This upright closes the free front end of a cantilevered walkway, one on each side. It stands on a rail channel and joins two 50 mm square chords that butt against its rear face, centred 25 mm and 305 mm above the rail. The walkway's top is 330 mm above the rail, and a 4 mm cap plate goes on the upright within that height. A carriage in the rail below can pull down with 5 kN right at this end, and the upright has to bring the upper chord into carrying it; the next upright is 545 mm away, clear. It stands in the rain. Volume is 40 a year.

There are no diagonals in the side frame, so the upright works in bending: it makes the two chords share the load. It should be about as stiff as they are, and 50 × 50 × 4 mm S355 tube has flush faces with them for welding.

If each chord takes 2.5 kN and bends both ways over 545 mm, the corner sees 2.5 kN × 0.27 m = 0.68 kN m. The tube's 10 cm³ gives 68 MPa, well within S355.

It is sawn square at both ends to 326 mm, which with the 4 mm cap makes the 330 mm height.

The cap and the foot weld seal it. A 6 mm hole 12 mm above the foot vents the tube for welding, and low down it also drains condensation.

The model, in CadQuery:

```python
"""Corner post, lying along x with its foot on the rail at x = 0. The vent's face, +y, turns toward the middle of the walkway, clear of the chords."""

import cadquery as cq

WALK_TUBE = (50, 50, 4, 6)
CAP_T, VENT = 4, 6
WEEP_UP = 12  # an upright's vent lies just above its foot weld, and lets water out
WALK_LOW = 385
WALK_TOP = 715


def oblong(width, height, length, radius):
    """A bar along x from 0, its long edges rounded."""
    return cq.Workplane("YZ").rect(width, height).extrude(length).edges("|X").fillet(radius)


def tube(section, length):
    """A hollow section along x from 0."""
    width, height, wall, radius = section
    hollow = oblong(width - 2 * wall, height - 2 * wall, length, radius - wall)
    return oblong(width, height, length, radius).cut(hollow)


section = WALK_TUBE
length = WALK_TOP - WALK_LOW - CAP_T
vent_at = WEEP_UP

vent = (
    cq.Workplane("XZ", origin=(vent_at, section[0] / 2, 0))
    .circle(VENT / 2)
    .extrude(section[2] + 1)
)

result = tube(section, length).cut(vent)
```
